We need 3,000 covers a year for the electronics end of a robot's wrist joint. Levels are along the barrel from the joint's centre. The barrel's rim is Ø79, tilted 15°, and crosses the axis at 30.5 mm, highest toward the side branch (0°). A foam gasket 3 mm thick lies on it and needs a gap of 2 mm along the barrel. Three hex posts with M3 threads end at 54 mm, on Ø62 at 60°, 180° and 300°. Under each screw's head lies a nylon sealing washer, Ø7 and 0.5 mm thick. Inside, a circuit board and looped wires reach 55 mm within 25 mm of the axis. People work beside the arm, so there should be no sharp corners; splashes and knocks are normal, and service opens the cover with a hex key.

The posts, not the gasket, stop the cover: its three screw seats are 2.5 mm thick and rest on the posts at 54 mm, which fixes the gasket's gap at 2 mm.

The roof is at 59 mm and 2.2 mm thick, so its underside at 56.8 mm clears the wires. The side wall is 2.2 mm as well. Round the rim a bead of Ø81.8 reaches 1.2 mm down over the barrel and shields the gasket from direct splashes. The roof's edge is rounded by 3 mm. The mouths of the screw wells and the bead's lower outer edge are rounded by 0.5 mm, since left sharp they could hurt people beside the arm. The flanks have no facets: 28° facets that begin 27 mm from the axis would add edges, and would fall away beside two of the screw heads and leave them about 0.3 mm proud.

The screw wells are round and have 3° of draft. Wells that open outward would add a sill and two upright edges each at the cover's side. A splash can stand in a round well, but the sealing washer keeps it out of the screw hole. The screws are M3 × 8 with button heads: these are 1.65 mm high, end 0.35 mm below the roof on their washers and take a hex key. Socket heads, 3 mm high, would stand 1 mm above the roof, where a hand or sleeve can catch.

PC-ABS takes knocks, and 3,000 a year pays for an injection mould. It parts along the tilted rim, 0.5 mm above the bead's lower edge, so that the core's half can form the rounding there; the walls have 1.2° of draft. Between the wells and the side wall the plastic is up to about 4 mm thick, and shallow sink marks may show there.

CAD program (CadQuery, mm):

```python
"""Small cap."""

import math
import cadquery as cq

CLEAR = 3.4
SLANT = 15  # of the rim under the cap
FLARE = 1
BEAD, BEAD_HEIGHT, SKIRT = 2.4, 3.5, 2
CAP_LIFT = 0.8
GASKET_GAP = 2
CAP_DRAFT = 1.2

radius, rim, top = 38.5, 30.5, 59
cap_wall, cap_roof, cap_edge = 2.2, 2.2, 3
cap_circle, cap_angles, cap_well, cap_floor = 62, [60, 180, 300], 8, 56.5
standoff, plate_seat, plate_thick = 40, 8, 6
deck = plate_seat + plate_thick

EDGE_ROUND = 0.5  # of the small cap's well mouths and the bead's lower edge


def tan(degrees):
    return math.tan(math.radians(degrees))


def turned(corners):
    return cq.Workplane("XZ").polyline(corners).close().revolve(360, (0, 0, 0), (0, 1, 0))


def rim_plane(lift=0):
    return cq.Plane(origin=(0, 0, rim + lift), xDir=(1, 0, tan(SLANT)), normal=(-tan(SLANT), 0, 1))


def above_rim(lift):
    return cq.Workplane(rim_plane(lift)).rect(4 * radius, 4 * radius).extrude(2 * top)


def oval(radius, lift):
    """A circle round the barrel, as it lies in a plane parallel to the slanted rim."""
    return cq.Workplane(rim_plane(lift)).ellipse(radius * math.hypot(1, tan(SLANT)), radius).val()


def ruled_loft(ovals):
    return cq.Workplane(obj=cq.Solid.makeLoft(ovals, True))


def cap_dome(less=0, roof=0):
    """The cap's drafted cup; less takes a wall off its side, and roof one off its top."""
    low, high = rim - radius * tan(SLANT) - 6, top - roof

    def side(z):
        return radius + 0.1 - less - (z - rim) * tan(CAP_DRAFT)

    dome = turned([(0, low), (side(low), low), (side(high), high), (0, high)])
    return dome.faces(">Z").edges().fillet(max(cap_edge - less, 1))


def at_wells(piece):
    """The piece at each screw well; its x runs out to the side wall."""
    piece = piece.translate((cap_circle / 2, 0, 0))
    return [piece.rotate((0, 0, 0), (0, 0, 1), a) for a in cap_angles]


def well_shape(width, low, high, lean):
    """A drafted slot that runs out along x."""
    return (
        cq.Workplane("XY", origin=(0, 0, low))
        .center(width, 0)
        .slot2D(3 * width, width)
        .extrude(high - low, taper=-lean)
    )


def quarter_round(radius):
    """A quarter round in three chords: each point's distance from the one side and from the other."""
    return [(radius * (1 - math.sin(math.radians(a))), radius * (1 - math.cos(math.radians(a)))) for a in (0, 30, 60, 90)]


def round_well():
    """A drafted well for an M3 x 8 button head and its washer; its rounded mouth ends a hair over the roof, to cut it cleanly."""
    foot, high = cap_well / 2 - 0.2, top + 0.01
    wall = foot + (high - EDGE_ROUND - cap_floor) * tan(3)
    return turned([(0, cap_floor), (foot, cap_floor), *[(wall + out, high - down) for down, out in quarter_round(EDGE_ROUND)], (0, high)])


def cap_outside():
    """The solid that the mould's cavity forms, but for the bead's lower rounding, which the core's half forms."""
    seat = CAP_LIFT
    bead = ruled_loft([
        *[oval(radius + BEAD - inward, seat - SKIRT + up) for inward, up in quarter_round(EDGE_ROUND)],
        oval(radius + BEAD - 0.2, seat + BEAD_HEIGHT - 1.6),
        oval(radius + BEAD - 1, seat + BEAD_HEIGHT - 0.6),
        oval(radius - 0.6, seat + BEAD_HEIGHT + 0.4),
    ])
    part = cap_dome().intersect(above_rim(seat)).union(bead)
    for well in at_wells(round_well()):
        part = part.cut(well)
    return part


def cap_inside():
    """The solid that the mould's core forms: the room, the gasket's seat and the screw holes."""
    foot, hole = deck + standoff, CLEAR / 2
    room = cap_dome(cap_wall, cap_roof).intersect(above_rim(-0.5))
    for boss in at_wells(well_shape(cap_well + cap_wall, foot, top, 10)):
        room = room.cut(boss)
    room = room.union(ruled_loft([
        oval(radius + FLARE + 0.25, CAP_LIFT - SKIRT - 1),
        oval(radius + FLARE + 0.1, GASKET_GAP),
    ]))
    for screw_hole in at_wells(turned([(0, foot - 1), (hole + 0.1, foot - 1), (hole, cap_floor), (0, cap_floor)])):
        room = room.union(screw_hole)
    return room


result = cap_outside().cut(cap_inside())
```
